This plate carries two bought four-pole speaker sockets in the rear wall of a loudspeaker. Each needs a 24 mm hole and two M3 screws at (-9.5,12) and (9.5,-12) mm from its centre, has a 26 × 31 mm flange and reaches 31 mm behind it. The datum is the recess centre on the wall's outer face, x to the right seen from outside. The recess is 89 × 166 mm, 4 mm deep, with an opening of 62 × 128 mm and M5 T-nuts at (±35,±73.5). A foam seal lies round the opening.

When the cabinet lies on stage, the floor passes on the right at 45° to the wall, 56 mm from the datum. Plugs are 76 mm long and must draw straight out, with room for the cable. Nothing may stick out of the wall. Expect tugged cables, knocks and damp. 2,000 a year.

The sockets must sit below the wall's face, so the plate is a dish, die-cast in A380 aluminium and painted. Its flange is 88 × 165 × 4 mm and lies flush in the recess, with four countersunk M5 screws.

The dish is 54 × 120 mm at the mouth with 3 mm walls, which clears the opening by 1 mm on each side. With a flat floor 20 mm down, a plug would meet the stage after 99 mm, leaving 23 mm for the cable's bend. I tilt the floor 25° so that the sockets face left, away from the stage. The distance along the plug's axis grows to 204 mm. The dish is then about 8 mm deep on the right and 31 mm on the left.

The sockets are 56 mm apart, one above the other, so their flanges clear each other by 25 mm. Dish walls have 5° of draft and the flange 2°, with rounded floor edges for the die.

The model, in CadQuery:

```python
"""Connector plate."""

import cadquery as cq

FLANGE, WALL = 4, 3  # castings and mouldings
PLATE = (88, 165)
PLATE_SCREW = (35, 73.5)
PLATE_R = 8
DISH, DISH_DEEP, DISH_TILT, JACK_PITCH = (54, 120), 20, 25, 56  # the tilt lifts the plugs off the stage in the monitor position
JACK_HOLE = 24
JACK_SCREW = (9.5, 12)
CLEAR = {3: 3.4, 3.5: 4, 4.2: 4.5, 5: 5.5, 6: 6.6, 8: 9}
HEAD = 2.24  # ISO 10642 head over thread


def corners(x, y):
    return [(i * x, j * y) for i in (-1, 1) for j in (-1, 1)]


def rounded(x, y, r):
    return cq.Sketch().rect(x, y).vertices().fillet(r)


DISH_FLOOR = cq.Plane(cq.Location((0, 0, -DISH_DEEP), (0, -DISH_TILT, 0)))
PLATE_HOLES = corners(*PLATE_SCREW)
JACKS = [(0, k * JACK_PITCH / 2) for k in (-1, 1)]
JACK_HOLES = [(-k * JACK_SCREW[0], y + k * JACK_SCREW[1]) for _, y in JACKS for k in (-1, 1)]


def dish(grow):
    """The connector plate's hollow, or with grow its outside."""
    above_floor = (
        cq.Workplane(DISH_FLOOR)
        .workplane(offset=-grow)
        .rect(2 * PLATE[1], 2 * PLATE[1])
        .extrude(PLATE[1])
    )
    return (
        cq.Workplane("XY")
        .placeSketch(rounded(DISH[0] + 2 * grow, DISH[1] + 2 * grow, PLATE_R + grow))
        .extrude(-2 * DISH_DEEP, taper=5)
        .intersect(above_floor)
        .faces("<Z")
        .edges()
        .fillet(1.5 + grow)
    )


def plate_casting():
    # the edge where the dish leaves the underside of the flange
    dish_root = cq.selectors.BoxSelector(
        (-PLATE[0] / 2 + 4, -PLATE[1] / 2 + 4, -FLANGE - 0.5),
        (PLATE[0] / 2 - 4, PLATE[1] / 2 - 4, -FLANGE + 0.5),
        boundingbox=True,
    )
    return (
        cq.Workplane("XY")
        .placeSketch(rounded(*PLATE, PLATE_R))
        .extrude(-FLANGE, taper=2)
        .union(dish(WALL))
        .edges(dish_root)
        .fillet(1)
        .cut(dish(0))
    )


plate = (
    plate_casting()
    .pushPoints(PLATE_HOLES)
    .cskHole(CLEAR[5], HEAD * 5, 90, depth=2 * FLANGE)
    .copyWorkplane(cq.Workplane(DISH_FLOOR))
    .pushPoints(JACKS)
    .hole(JACK_HOLE, 2 * WALL)
    .pushPoints(JACK_HOLES)
    .hole(CLEAR[3], 2 * WALL)
)

result = plate
```
